This part closes the lower steering hinge of a skidder from below. It pulls the hinge's bearings together, and keeps the pin from creeping round as the machine steers.

Take the hinge's axis as centre, x rearward, and heights down from the fork's underside. The pin, 100 across, has three M16 threads on a 56 circle, the first at x 28. A sleeve of 120 outside diameter round it ends 5 down. The cap must bear on that sleeve; a shim fills the gap to the pin. A block 40 long in x, 30 wide and 25 high is welded under the fork, centred at x -125.

The hinge above sets the height of the frames, so this one must stay free to move up and down a little. The turning load is only the drag of the preloaded bearings. Stumps pass close below, so keep it shallow. We build 150 a year.

A flat plate can do both jobs: clamp the bearings, and reach out to the block as a flag. I cut it by laser from 15 mm S355.

Round the axis it covers the whole 120 sleeve, so the three M16 bolts pull evenly on it. Forward it runs out to x -152. A slot there, 30.5 wide, straddles the 30 block with 0.25 each side. The slot is open at its outer end and runs 10 past the block's inner face, so the block only ever holds the cap against turning.

Nothing ties the cap to the fork in height. It hangs 5 below the fork and can slide along the block, which is 25 high and so still reaches 5 past the cap's lower face. The hinge therefore finds its own height. For that the block must be welded across its two ends only, with 6 fillets: a bead along its sides would foul the slot's edges, which are just 0.25 off, and take up the 5 above the cap. At the inner end the slot's 10 leaves 4 clear of the bead.

The bolt holes are 17.5. At 15 thick, the cap ends 20 below the fork, with only the bolt heads and the block's end lower.

The model, in CadQuery:

```python
"""Hinge cap. Draws the lower sleeves and cones against the pin's head. Its flag keeps them from turning, and leaves them free to find their height in the fork. Here z runs up from the cap's lower face, which lies 20 below the fork's underside."""

import cadquery as cq

CLEARANCE = {3: 3.4, 4: 4.5, 6: 6.6, 8: 9, 10: 11, 12: 13.5, 16: 17.5, 20: 22, 24: 26, 30: 33}  # ISO 273, medium
FLAT_PLAY = 0.25
CAP_T = 15
FLAG_BLOCK_X, FLAG_BLOCK = -125, (40, 30, 25)  # the lower hinge floats, with its flag astride this block

length, width, _ = FLAG_BLOCK

window = (
    cq.Workplane("XY")
    .moveTo(FLAG_BLOCK_X - length, -width / 2 - FLAT_PLAY)
    .lineTo(FLAG_BLOCK_X + length / 2 + 10, -width / 2 - FLAT_PLAY)
    .lineTo(FLAG_BLOCK_X + length / 2 + 10, width / 2 + FLAT_PLAY)
    .lineTo(FLAG_BLOCK_X - length, width / 2 + FLAT_PLAY)
    .close()
    .extrude(CAP_T)
    .edges("|Z")
    .fillet(3)
)

result = (
    cq.Workplane("XY")
    .polyline([(FLAG_BLOCK_X - 27, 56), (75, 80), (75, -80), (FLAG_BLOCK_X - 27, -56)])
    .close()
    .extrude(CAP_T)
    .edges("|Z and <X")
    .fillet(25)
    .edges("|Z and >X")
    .fillet(70)
    .cut(window)
    .faces(">Z")
    .workplane(origin=(0, 0, 0))
    .polarArray(56 / 2, 0, 360, 3)
    .hole(CLEARANCE[16])
)
```
